When a chip tester docks on a probe card, a hardened guide pin slides into a bush in the card's aluminium frame and fixes the card's position. Design that bush. Lengths run from the frame ear's back face, where the pin enters.

- The pin is 16.00 mm in diameter and passes right through.
- The bush sits in a 22.00 mm bore through an ear 24 mm thick and 36 mm wide, flush with both faces. It is fitted from the front.
- Play on the pin, once fitted: 0.01 to 0.03 mm.
- It must not loosen between 15 and 85 °C or wear quickly under repeated docking.
- 100 a year.

A pin that slides in at every docking wants a hard bore, so the bush is turned from O1 tool steel, hardened, and ground on bore and outside.

It is a plain sleeve held by a press fit: 22.05 mm outside in a 22.00 mm bore. Aluminium grows faster than steel, and a 65 K rise costs 22 × 12e-6 × 65 = 0.017 mm of that grip. About 0.03 mm is left at 85 °C.

The squeeze closes the bore by about 0.015 mm. It is therefore ground to 16.03 mm, which leaves roughly 0.015 mm of play on the pin. The wall is 3 mm.

Both edges of the back end have a 0.8 mm chamfer. That end goes into the ear first, so the outer chamfer starts the press fit, and the inner one later guides the pin.

The model, in build123d:

```python
"""Round bush."""

from build123d import *

EAR_T = 24
BUSH_D, BUSH_GRIP, BUSH_CHAMFER = 22, 0.05, 0.8  # still tight in the aluminium at 85 C
BUSH_BORE = 16.03  # as ground, for the tester's 16 mm guide pins, which have no public standard; pressing in closes it by 0.015
SLOT_L, COLLAR_D, COLLAR_T, KEY_X, KEY_D = 17.5, 24, 2.5, -13.2, 4  # only for the slotted bush in the frame's other ear; not used for this one
ON_FLOOR = (Align.CENTER, Align.CENTER, Align.MIN)
slotted = False

with BuildPart() as bush:
    Cylinder((BUSH_D + BUSH_GRIP) / 2, EAR_T, align=ON_FLOOR)
    Hole(BUSH_BORE / 2)
    chamfer(bush.edges().group_by(Axis.Z)[0], BUSH_CHAMFER)
    if slotted:
        with BuildSketch(Plane.XY.offset(EAR_T)):
            Circle(COLLAR_D / 2)
            with Locations((KEY_X, 0)):
                Circle(KEY_D / 2, mode=Mode.SUBTRACT)
        extrude(amount=-COLLAR_T)
        with BuildSketch():
            SlotOverall(SLOT_L, BUSH_BORE, rotation=90)
        extrude(amount=EAR_T, mode=Mode.SUBTRACT)

result = bush.part
```
